The tank of an oil-fed glass cutter is filled from the rear and closed by this part. Users also turn the tool round and tap the sheet from below with it, to run the crack along the score.

- Handle end: flat face 9.2 mm across, tapped M7 x 1, 9.5 mm deep.
- Seal: a 5.6 x 1.8 nitrile O-ring against that face, squeezed 15 to 25% when closed.
- Backed off by half a turn, it must let air in; it must then still be held by at least 4 threads.
- Opened and closed by oily fingers, without a tool.
- The tapping end must have no edge that could chip glass.
- It may stand out no more than 20 mm behind the handle.
- Quantity: 20,000 a year.

Tapping wants weight at the end, so the cap is solid brass, about 10 g; aluminium would give about a third of that. It is turned from ribbed rod and polished.

The end is a dome of 6.75 mm radius on a 12.5 mm ball, with no edge toward the glass. Where the ball is widest, a band 1.2 mm long keeps the rod's ribs, which gives the fingers a grip without a knurling step.

The O-ring sits in a 5.7 mm relief under a 9 mm collar. Closed to a 1.44 mm gap it is squeezed by 20%, or 0.36 mm. With a 1 mm pitch it comes free after 0.36 of a turn, and air enters through the thread's play. The 8.5 mm shank engages 5.8 threads, closed or vented. 
No metal stop limits the squeeze: the ring covers the whole 9.2 mm face, and behind its thread the handle's bore is plain, so a stop has nothing to land on. The cap alone therefore does not hold the 15 to 25%: that is 0.27 to 0.45 of a turn past the ring's first touch, and fingers can go further. Past 0.5 of a turn, backing off by half a turn no longer lets air in.

So the user closes it by a set turn, not by force. The instructions for use say: a third of a turn past first touch, which squeezes the ring by 0.33 mm, or 18.5%. That is 120 degrees, and anything from 98 to 162 degrees keeps the squeeze within 15 to 25%. It still rests on the user, as nothing stops fingers that go on.

The model, in FreeCAD:

```python
"""Ball cap; origin at its shoulder, 1.44 mm behind the handle's end when closed, ball toward +X."""

import math
import FreeCAD as App
import Part
from FreeCAD import Vector

CAP_THREAD, CAP_PITCH, CAP_RELIEF_D = 7, 1, 5.7
CAP_SHANK_L = 8.5
RELIEF_L = 2
LEAD_IN = 0.65  # a thread's chamfer, in pitches
CAP_ROD_D, CAP_RIBS, CAP_FLUTE = 12.7, 60, 0.28
COLLAR_D, COLLAR_L, COLLAR_EDGE = 9, 1.7, 0.2
BALL_D, BELLY_R, KNURL_X, KNURL_L, CAP_L = 12.5, 8, 5.6, 1.2, 11


def ribbed(d, count, depth):
    """Section of a bar with lengthwise 90 degree flutes."""
    flute = [(d / 2, -2 * depth / d), (d / 2 - depth, 0), (d / 2, 2 * depth / d)]
    polar = [(r, math.tau * i / count + a) for i in range(count) for r, a in flute]
    return [(r * math.cos(a), r * math.sin(a)) for r, a in polar]


def shank(way, length, thread_d, pitch, relief_d):
    """Half outline (x, r) of a relief and a male thread, from the shoulder outward."""
    lead = LEAD_IN * pitch
    outline = [(0, relief_d), (RELIEF_L, relief_d), (RELIEF_L, thread_d),
               (length - lead, thread_d), (length, thread_d - 2 * lead)]
    return [Vector(way * x, d / 2, 0) for x, d in outline]


def bulge(start, end, radius):
    """Arc in the XY plane that bulges to the left of the way from start to end."""
    chord = end - start
    sagitta = radius - math.sqrt(radius**2 - (chord.Length / 2) ** 2)
    left = Vector(-chord.y, chord.x, 0).normalize()
    return Part.Arc(start, (start + end) * 0.5 + left * sagitta, end).toShape()


neck = Vector(COLLAR_L, COLLAR_D / 2, 0)
band_start = Vector(KNURL_X, BALL_D / 2, 0)
band_end = Vector(KNURL_X + KNURL_L, BALL_D / 2, 0)
tip = Vector(CAP_L, 0, 0)
dome_h = CAP_L - KNURL_X - KNURL_L
dome_r = (dome_h**2 + (BALL_D / 2) ** 2) / (2 * dome_h)  # centred on the axis

tail = Vector(-CAP_SHANK_L, 0, 0)
outline = Part.makePolygon(
    [tail, *shank(-1, CAP_SHANK_L, CAP_THREAD, CAP_PITCH, CAP_RELIEF_D)[::-1],
     Vector(0, COLLAR_D / 2 - COLLAR_EDGE, 0), Vector(COLLAR_EDGE, COLLAR_D / 2, 0), neck])
profile = Part.Wire(outline.Edges + [
    bulge(neck, band_start, BELLY_R),
    Part.LineSegment(band_start, band_end).toShape(),
    bulge(band_end, tip, dome_r),
    Part.LineSegment(tip, tail).toShape(),
])
turned = Part.Face(profile).revolve(Vector(0, 0, 0), Vector(1, 0, 0), 360)

section = [Vector(-CAP_SHANK_L, y, z) for y, z in ribbed(CAP_ROD_D, CAP_RIBS, CAP_FLUTE)]
bar = Part.Face(Part.makePolygon(section + section[:1])).extrude(Vector(CAP_SHANK_L + CAP_L + 1, 0, 0))

result = bar.common(turned)
Part.show(result)
```
